This part joins a welded steel pedestal to the load plate above it. All positions are from the pedestal's axis, with angles from one common line.

- Below: a tube of 290 mm outside diameter and 4 mm wall, and eight upright ribs, 6 mm thick, reaching radius 184 at 22.5° + 45°n.
- Above: an aluminium plate with a 196 mm central hole and eight M8 threads in its underside, on a 344 mm circle at 11.25° + 45°n.
- A camera looks up through the central hole.
- The pedestal's own M10 socket screws, heads 16 mm across, lie 300 mm further down on a 325 mm circle at 45°n. They are tightened from above with the load plate off.
- Load: 4.9 kN down with a 0.63 kN m tilting moment.
- Required: 200 a year, for dry indoor use.

A flat ring does the job. It is laser-cut from 8 mm S355, which welds to the tube and ribs, and all its holes are cut in the same pass.

The outside diameter is 380 mm. This covers the ribs' ends at radius 184 with 6 mm left for a weld, and puts 18 mm of steel outside the M8 screws' centres. The bore is 196 mm, the same as the load plate's hole, so the plate is backed right up to its rim and the camera's view is not narrowed.

Eight 9 mm holes take the M8 screws from below, between the ribs. The tilting moment puts about 4 × 630/(8 × 0.344) = 920 N on the worst one, which is little for M8. Eight more holes of 20 mm stand over the M10 screws, so a 16 mm head and its long key pass through. The outline, the bore and the 20 mm holes have their edges broken by 0.4 mm for the hands that fit it.

The part in OpenSCAD (millimetres):

```openscad
// Top flange.

$fn = 96;
rim_fn = 360;  // the outline and the bore
eps = 0.01;

clear_8 = 9;
edge_break = 0.4;  // cut edges that a hand meets are broken: outlines and large openings

disc_bolts_d = 325;
plate_hole = 196;
top_flange_d = 380;
top_flange_t = 8;
plate_bolts_d = 344;
driver_hole = 20;


module ring(count, diameter, start = 0) {
    for (k = [0 : count - 1])
        rotate(start + k * 360 / count)
            translate([diameter / 2, 0, 0])
                children();
}

// A disc with both edges broken.
module disc(d, t) {
    r = d / 2;
    rotate_extrude()
        polygon([
            [0, 0],
            [r - edge_break, 0],
            [r, edge_break],
            [r, t - edge_break],
            [r - edge_break, t],
            [0, t]
        ]);
}

// Cutter for a through opening with both edges broken.
module opening(d, t) {
    r = d / 2;
    rotate_extrude()
        polygon([
            [0, -eps],
            [r + edge_break + eps, -eps],
            [r, edge_break],
            [r, t - edge_break],
            [r + edge_break + eps, t + eps],
            [0, t + eps]
        ]);
}

module top_flange() {
    difference() {
        disc(top_flange_d, top_flange_t, $fn = rim_fn);
        opening(plate_hole, top_flange_t, $fn = rim_fn);

        // the driver's way to the disc screws
        ring(8, disc_bolts_d)
            opening(driver_hole, top_flange_t);

        ring(8, plate_bolts_d, 11.25)
            translate([0, 0, -eps])
                cylinder(d = clear_8, h = top_flange_t + 2 * eps);
    }
}

top_flange();
```
